The vertical drive of a small assembling robot is a NEMA 17 motor with its nut inside the rotor. The screw is fixed to the sliding head, and the motor must come to the screw, which may stand 0.2 off its nominal place. Design what holds the motor to the travelling carriage.

Origin: motor axis, at the level of the carriage's top. The motor hangs below, flange at z = 0: 42.3 square, pilot 22 × 2, M3 threads 4.5 deep on a 31 square. The carriage's flat top runs from x = -11.5 to the right and from 24.2 to 43.5 behind the axis, with M3 threads at x = ±7, 27.3 and 40 behind. A switch holder hangs underneath from an M4 screw at x = -31.5, level with the axis, and reaches from x = -37 to -22.5. The head slides past at x = 23.

The motor can push or pull 140 N at stall. The part travels with the carriage. Quantity: one a year.

The bracket is a plain plate overhanging the carriage, 59.5 × 65 and 7 thick. Its right edge stops at x = 21.5, leaving 1.5 to the sliding head.

At stall the motor lifts the plate, which pivots on its rear edge. With two screw rows sharing the moment, each front screw takes about 180 N, which M3 carries easily. Bending there is 140 × 27.3 = 3.8 N m on 26.2 × 7 net over the carriage, or 18 MPa.

That is modest for phenolic laminate. I choose it over aluminium because it weighs about half as much on a moving carriage, and over a printed plate because it creeps less beside a warm motor. It is milled from sheet in two set-ups.

There are no dowels. The four carriage holes are 3.4, so the plate can float 0.2 each way until the nut runs freely, and is tightened then. The motor's pilot sits in a 22.1 bore, and its screw heads are sunk 3 into the top.

CAD program (CadQuery, mm):

```python
"""Z motor bracket. Has no dowels: it floats on its screws until the motor's nut has found the lead screw.

Here the motor's axis stands at x = -42, y = -30.5, not at the origin; z = 0 is the carriage's top, and y points to the rear."""

import cadquery as cq

CLEAR = {2: 2.2, 2.5: 2.9, 3: 3.4, 4: 4.5, 5: 5.5}
SPOT_D = 6  # counterbore for an M3 cap head
LEAD_IN = 0.4
Z_MOTOR = (42.3, 32.7, 10.5, 14, 4.5, 31, 3, 4.5, 0)  # NEMA 17, nut in the rotor
PILOT_D = 22
PILOT_BORE = PILOT_D + 0.1
PLATE = 6.35
LEDGE_D = 13
Z_SCREW_X, Z_SCREW_Y = -42, -30.5
Z_BRACKET_X, Z_BRACKET_D, Z_BRACKET_T, Z_BRACKET_SPOT = (-80, -20.5), 52, 7, 3
Z_BRACKET_SCREWS = [(Z_SCREW_X + x, y) for x in (-7, 7) for y in (-PLATE / 2, LEDGE_D - 3.5)]
HOLDER_SCREW_X = -73.5


bracket = (
    cq.Workplane("XY", origin=(Z_BRACKET_X[0], -Z_BRACKET_D, 0))
    .box(Z_BRACKET_X[1] - Z_BRACKET_X[0], LEDGE_D + Z_BRACKET_D, Z_BRACKET_T, centered=False)
    .edges("|Z")
    .fillet(1)
    .faces("<Z")
    .workplane(origin=(Z_SCREW_X, Z_SCREW_Y, 0))
    .cskHole(PILOT_BORE, PILOT_BORE + 2 * LEAD_IN, 90)
    .faces(">Z")
    .workplane(origin=(Z_SCREW_X, Z_SCREW_Y, Z_BRACKET_T))
    .rarray(Z_MOTOR[5], Z_MOTOR[5], 2, 2)
    .cboreHole(CLEAR[3], SPOT_D, Z_BRACKET_SPOT)
    .faces(">Z")
    .workplane(origin=(0, 0, Z_BRACKET_T))
    .pushPoints(Z_BRACKET_SCREWS)
    .hole(CLEAR[3])
    .pushPoints([(HOLDER_SCREW_X, Z_SCREW_Y)])
    .hole(CLEAR[4])
)

result = bracket
```
